Rear housing half for the three-pole disconnect of a 240 V motor starter; 3,000 a year. From the middle pole (x), shaft axis (y) and earthed steel panel (z), in mm: poles at 44.5 pitch; M4 panel threads at (-74.5, -59.5), (55.5, -59.5), (-60.5, 89), (28.5, 89); shaft journal 8 across at x -22.25; cover joint at z 42; spring anchor pin, 4 across, at (39.4, -13.1), loaded with 220 N.

The crank, 12 wide at z 12 to 17, swings 32° each side of level. A hand can force it with 3.5 N m, yet at off the crossbar must land first. That bar, at y 20.5 to 30.5, rises 16.5; rubber pads 6 thick catch it at x -69.8 and 31. Its blades, 16 left of each pole, enter jaws at y 58 to 66 and draw arcs. Live straps lie under the jaws and screw down at z 20, 6.5 left of each pole at y 76.5. Two steel arc plates a pole, 12 wide and 1.2 thick, stand before the jaws at y 51.4 and 54.4. The bar's yoke, at x -63.8 to -39 and up to z 11, reaches down to y -33.

Four M4 screws hold the cover: two enter this piece from the front at (-30.5, 53.2) and (14, 53.2), and two pass through it from behind at (-71, -30) and (52, -30), into cover bosses that end at z 32.

This piece insulates live copper and also carries and stops the mechanism. Bakelite suits both, as a thermoset does not melt under an arc. It is compression moulded with 0.6° draft, round five brass inserts for the M4 strap and cover screws.

- **Insulation:** a 3 mm floor separates the straps from the earthed panel. Each pole breaks in its own chamber, 15 mm wide at the rim.
- **Crossbar:** two ribs guide it. The room's upper wall at y 47 ends its stroke, since 30.5 + 16.5 = 47. Cross walls, 9 mm thick at the foot, back the rubber pads.
- **Crank:** two blocks stop it 17 mm from the shaft, where the hand's torque gives 3.5 / 0.017 ≈ 206 N. The stop for on stands at 32°. The one for off stands 5° further, so the bar reaches its pads before the crank is stopped.
- **Shaft and spring:** a 16 mm boss forms the journal's bearing, and an 11 mm boss seats the anchor pin.

The part in CadQuery (millimetres):

```python
"""Switch base."""

from math import cos, radians, sin, tan
import cadquery as cq

M4_FREE = 4.5
DRAFT = 0.6
SLIP = 0.1  # play of the seats that are cemented or shut
FUSE_PITCH = 44.5
POLES = (-FUSE_PITCH, 0, FUSE_PITCH)
BETWEEN_POLES = (-FUSE_PITCH / 2, FUSE_PITCH / 2)
SHAFT_X = BETWEEN_POLES[0]
BODY_X, BODY_Y, SKIRT_X, SKIRT_Y, LINE_END = (-80, 61), (-53, 71), (-69, 50), -65, 95
SWITCH_FLOOR, SWITCH_FOOT, SWITCH_RIM = 3, 4, 42
PAD_TOP = 52
SWITCH_FEET = [(-74.5, -59.5), (55.5, -59.5), (-60.5, 89), (28.5, 89)]
COVER_BOSSES, BOSS_FOOT, BOSS_SEAT = [(-71, -30), (52, -30)], 32, 25
LINK_SCREW_Y = 53.2
COVER_SCREWS = [(p + 14, LINK_SCREW_Y) for p in POLES[:2]]
LEDGE_X, ROOM_Y, WALL = (-66, 54), -36, 3
LINE_CORE_X, LOAD_CORE_X, STEP_CORE_X, STEP_CORE_TOP = (-5.5, 8.5), (-7, 16.5), (-22, -11), 21  # from a pole
STEPS = [((-25, -10), -39, (SWITCH_RIM, 34)), ((-20, -10.5), -49, (34, 24))]  # beside each load terminal: x from the pole, upper end, z
BLADE_X = -16
JAW_Y = (58, 66)
SWITCH_GAP = 9.5
STROKE = 16.5
BLADE_Y = (22.5, JAW_Y[0] - SWITCH_GAP)
SPLITTER_Y, SPLITTER_HALF, SPLITTER_T, SPLITTER_Z = (51.4, 54.4), 6, 1.2, (6, 21)
TANG = 3  # how deep an arc plate is cemented into its slot
CROSSBAR_Y = (20.5, 30.5)
YOKE_X = (-63.8, -39)
YOKE_END = -33
GUIDE_W = 3
GUIDE_TOP = 9
GUIDE_PLAY = 0.15
GUIDES = (YOKE_X[0] - GUIDE_PLAY - GUIDE_W / 2, YOKE_X[1] + GUIDE_PLAY + GUIDE_W / 2)
BUFFER = (10, 16)
BUFFER_X = (-69.8, 31)
BUFFER_Z = 19
BUFFER_SEAT = (5.7, 14.7)
LINE_LUG, LINE_SEAT, LINE_SCREW = (3, 88), 20, (-6.5, 76.5)
LUG_L = 11
THROW, LOST_MOTION, ANCHOR_ANGLE = 90, 26, -12
CRANK_THROW = THROW - LOST_MOTION
ANCHOR = 63
CRANK_Z = (12, 17)
CRANK_HALF = 6
ANCHOR_D = 4
CRANK_STOP, CRANK_STOP_R, OVERRUN = (12, 18), 17, 5  # the stop at off stands this many degrees beyond, which leaves the flight to the buffers
ANCHOR_Z = (4, 13.5)
ANCHOR_BOSS_D = 11
ANCHOR_AT = (SHAFT_X + ANCHOR * cos(radians(ANCHOR_ANGLE)), ANCHOR * sin(radians(ANCHOR_ANGLE)))
JOURNAL_D = 8
SHAFT_PLAY = 0.2
SIDES = (1, -1)
INSERT_SIZES = {4: (5.5, 7, 6)}  # by thread: diameter, length, depth of the thread
INSERTS = [  # thread, mouth
    *[(4, (p + LINE_SCREW[0], LINE_SCREW[1], LINE_SEAT)) for p in POLES],
    *[(4, (*at, SWITCH_RIM)) for at in COVER_SCREWS],
]


def span(half, middle=0):
    return middle - half, middle + half


def moved(limits, by):
    return [limit + by for limit in limits]


def block(x, y, z, draft=DRAFT):
    """A rectangular pad or pocket between the given limits, narrowing from z[0] to z[1]."""
    solid = (
        cq.Workplane("XY", origin=(sum(x) / 2, sum(y) / 2, 0))
        .rect(abs(x[1] - x[0]), abs(y[1] - y[0]))
        .extrude(abs(z[1] - z[0]), taper=draft)
    )
    if z[1] < z[0]:
        solid = solid.mirror("XY")
    return solid.translate((0, 0, z[0]))


def boss(places, d, z, draft=DRAFT):
    """Round pads of diameter d at z[0]."""
    height = abs(z[1] - z[0])
    cone = cq.Solid.makeCone(
        d / 2,
        d / 2 - height * tan(radians(draft)),
        height,
        cq.Vector(0, 0, z[0]),
        cq.Vector(0, 0, 1 if z[1] > z[0] else -1),
    )
    return cq.Workplane("XY").pushPoints(places).eachpoint(lambda loc: cone.moved(loc))


def cored(places, d, z):
    """Moulded holes that open at z[0] and narrow to d at z[1]."""
    return boss(places, d, z[::-1], -DRAFT)


def insert_body(thread):
    """The outside of an insert, with the groove that anchors it."""
    outer, length = INSERT_SIZES[thread][:2]
    r, groove = outer / 2, (outer - 0.5) / 2
    return (
        cq.Workplane("XZ")
        .polyline([
            (0, 0), (r, 0), (r, 2.5 - length), (groove, 2.5 - length),
            (groove, 1.3 - length), (r, 1.3 - length), (r, -length), (0, -length),
        ])
        .close()
        .revolve(360, (0, 0, 0), (0, 1, 0))
    )


rim, floor, on_stop = SWITCH_RIM, SWITCH_FLOOR, CROSSBAR_Y[1] + STROKE
lean = (rim - floor) * tan(radians(DRAFT))

body = (
    block(BODY_X, BODY_Y, (0, rim))
    .union(block(SKIRT_X, (SKIRT_Y, 0), (0, rim)))
    .union(block(BODY_X, (SKIRT_Y, LINE_END), (0, SWITCH_FOOT)))
    .union(block(LEDGE_X, (BODY_Y[1] - 1, LINE_LUG[1] - LUG_L / 2 - 0.3), (SWITCH_FOOT, LINE_SEAT)))
)
for x in BETWEEN_POLES:  # barriers between the line lugs
    body = body.union(block(span(1.5, x), (BODY_Y[1] - 2, LINE_END - 1), (SWITCH_FOOT, rim)))
    body = body.union(block(span(1.1, x), (BODY_Y[1] + 0.2, LINE_END - 1.4), (rim, PAD_TOP + 1)))

# Mechanism room, arc chambers and coring
body = body.cut(block((BODY_X[0] + WALL, BODY_X[1] - WALL), (ROOM_Y, on_stop + lean), (rim, floor)))
for p in POLES:
    load_core_x = [min(x, SKIRT_X[1] - WALL) for x in moved(LOAD_CORE_X, p)]
    body = (
        body.cut(block(span(7.5, p + BLADE_X), (on_stop - 1, JAW_Y[1] + 1.5), (rim, floor)))
        .cut(block(span(5.1, p + BLADE_X), (JAW_Y[1], BODY_Y[1]), (rim, floor)))
        .cut(block(span(4.95, p + BLADE_X), (JAW_Y[1], BODY_Y[1] + 2), (rim, LINE_SEAT - 2)))
        .cut(block(moved(LINE_CORE_X, p), (on_stop + 3.5, BODY_Y[1] - WALL), (rim, floor)))
        .cut(block(load_core_x, (SKIRT_Y + WALL, ROOM_Y - WALL), (rim, floor)))
        .cut(block(moved(STEP_CORE_X, p), (SKIRT_Y + WALL, ROOM_Y - WALL - 1), (0, STEP_CORE_TOP)))
    )
    for x, end, z in STEPS:
        body = body.cut(block(moved(x, p), (SKIRT_Y - 1, end), z))

for x in GUIDES:
    body = body.union(block(span(GUIDE_W / 2, x), (YOKE_END - 3, on_stop + 1), (floor, GUIDE_TOP)))
for x, side, s in zip(BUFFER_X, BODY_X, SIDES):  # cross walls that seat the buffers
    body = body.union(
        block((side + s, x + s * (BUFFER[0] / 2 + 0.5)), BUFFER_SEAT, (floor, BUFFER_Z + BUFFER[1] / 2 + 1))
    )
body = body.union(boss([(SHAFT_X, 0)], 16, (floor, CRANK_Z[0] - 0.2)))

# they take the hand's torque; at on, the short swing past centre leaves the crank under 0.1 J
face = (CRANK_Z[0] - floor) * tan(radians(DRAFT)) - CRANK_HALF
stops = [
    cq.Location((SHAFT_X, 0, 0), (0, 0, 1), turn)
    * cq.Location((s * CRANK_STOP_R, face - CRANK_STOP[1] / 2, 0))
    for s, turn in zip(SIDES, (-CRANK_THROW / 2, CRANK_THROW / 2 + OVERRUN))
]
stop = cq.Sketch().push(stops).rect(*CRANK_STOP).clean()
body = body.union(
    cq.Workplane("XY", origin=(0, 0, floor)).placeSketch(stop).extrude(CRANK_Z[1] - floor, taper=DRAFT)
)
body = body.cut(cored([(SHAFT_X, 0)], JOURNAL_D + SHAFT_PLAY, (CRANK_Z[0], floor)))

for p in POLES:  # seats of the arc splitters
    body = body.union(
        block(span(8, p + BLADE_X), (BLADE_Y[1], JAW_Y[0] - 1), (floor, SPLITTER_Z[0] + TANG))
    )
    for y in SPLITTER_Y:
        body = body.cut(
            block(
                span(SPLITTER_HALF + SLIP / 2, p + BLADE_X),
                span((SPLITTER_T + SLIP) / 2, y),
                (SPLITTER_Z[0], SPLITTER_Z[0] + TANG),
                draft=0,
            )
        )

body = body.union(boss([ANCHOR_AT], ANCHOR_BOSS_D, (floor, ANCHOR_Z[1])))
body = body.cut(cored([ANCHOR_AT], ANCHOR_D + SLIP, ANCHOR_Z[::-1]))
for x, y in COVER_BOSSES:
    body = body.union(block(span(7, x), span(7, y), (floor, BOSS_FOOT)))
body = (
    body.cut(boss(COVER_BOSSES, 9, (0, BOSS_SEAT)))
    .cut(cored(COVER_BOSSES, M4_FREE, (BOSS_FOOT, BOSS_SEAT)))
    .cut(cored(SWITCH_FEET, M4_FREE, (SWITCH_FOOT, 0)))
)
for thread, at in INSERTS:
    body = body.cut(insert_body(thread).translate(at))

result = body
```
